- Wheel body of a push-along toy that rolls freely on a table; nothing drives it.
- Datum: the side face of the chassis. A smooth acetal pin, 4.65 mm across, stands out 7.95 mm.
- At its root the pin has a collar 5.8 x 0.75 mm. At its tip, spring lips 5.5 mm across begin 7.1 mm from the datum and must keep the wheel on.
- The soft tyre is 7.4 mm wide with an 11.2 mm bore. A rib inside it, 2.0 mm wide at mid-width, reaches in to 9.4 mm.
- Radial load up to 5.4 N.
- A child pushes the wheel on and pulls it off.
- 80,000 a year.

The pin is both axle and fastener, so the rim needs only a plain hole of 4.85 mm, which gives 0.2 mm of play. ABS runs well enough on acetal here: 5.4 N over 4.65 x 6.2 mm is 0.2 MPa.

A counterbore, 6.2 x 0.8 mm, at each end takes the collar on one side and the lips on the other. The rim is alike on both faces and can go on either way. At 7.8 mm wide it clears the chassis by 0.1 mm when centred on its pin. It can slide in until it touches, as the collar then still ends 0.05 mm short of the counterbore's floor.

The tyre's rib sits in a groove 2.0 mm wide and 9.4 mm across. Dishes 1.9 mm deep in both faces core out the body and leave a 0.9 mm outer ring, four sunk spokes and four small lugs.

It is injection moulded. The mould splits along the axis because of the groove, and two slides form the faces and the hole. The gate lies where the tyre covers it.

The model, in CadQuery:

```python
"""Rim, with its axis along z and its mid-width at z = 0, which lies 4.0 mm out from the chassis's side face."""

import math
import cadquery as cq

HOLE_D, CORE_DRAFT = 4.85, 0.6  # where two core pins meet; the hole opens to 4.9 at its ends
CBORE_D, CBORE_H, CBORE_CORNER = 6.2, 0.8, 0.15  # counterbore for a pin's collar or lip
DRAFT = 1.0
EDGE_BREAK = 0.2
RIM_D, RIM_W = 11.2, 7.8
GROOVE_D, GROOVE_W = 9.4, 2.0
RIM_HUB_D, DISH_D, DISH_H, SPOKE_W, SPOKE_SUNK = 7.6, 9.4, 1.9, 1.2, 0.9
LUG_H = 0.4  # four lugs stand in from the rim's ring, one over each spoke


def turned(*points):
    """A solid of revolution about z from (radius, z) corners."""
    return cq.Workplane("XZ").polyline(points).close().revolve(360, (0, 0, 0), (0, 1, 0))


def pin_hole(length):
    """A pin hole along z, with a counterbore at each end for a collar or a lip."""
    end, land = length / 2, length / 2 - CBORE_H
    mouth = HOLE_D / 2 + land * math.tan(math.radians(CORE_DRAFT))
    floor = CBORE_D / 2 - CBORE_H * math.tan(math.radians(2 * DRAFT))
    half = [(mouth, land), (floor - CBORE_CORNER, land), (floor, land + CBORE_CORNER), (CBORE_D / 2, end), (0, end)]
    return turned(*[(r, -z) for r, z in reversed(half)], (HOLE_D / 2, 0), *half)


face = cq.Workplane("XY", origin=(0, 0, RIM_W / 2))
lugs = face.polarArray(DISH_D / 2, 0, 360, 4).rect(2 * LUG_H, SPOKE_W).extrude(-DISH_H)

dish_floor = cq.Workplane("XY", origin=(0, 0, RIM_W / 2 - DISH_H))
spoke_h = DISH_H - SPOKE_SUNK
spokes = dish_floor.box(RIM_D, SPOKE_W, spoke_h, centered=(True, True, False)).union(
    dish_floor.box(SPOKE_W, RIM_D, spoke_h, centered=(True, True, False))
)

dish = face.circle(DISH_D / 2).circle(RIM_HUB_D / 2).extrude(-DISH_H).cut(lugs).cut(spokes)

rim = (
    turned((0, 0), (GROOVE_D / 2, 0), (GROOVE_D / 2, GROOVE_W / 2), (RIM_D / 2, GROOVE_W / 2),
           (RIM_D / 2, RIM_W / 2 - EDGE_BREAK), (RIM_D / 2 - EDGE_BREAK, RIM_W / 2), (0, RIM_W / 2))
    .cut(dish)
    .mirror("XY", union=True)
    .cut(pin_hole(RIM_W))
)

result = rim
```
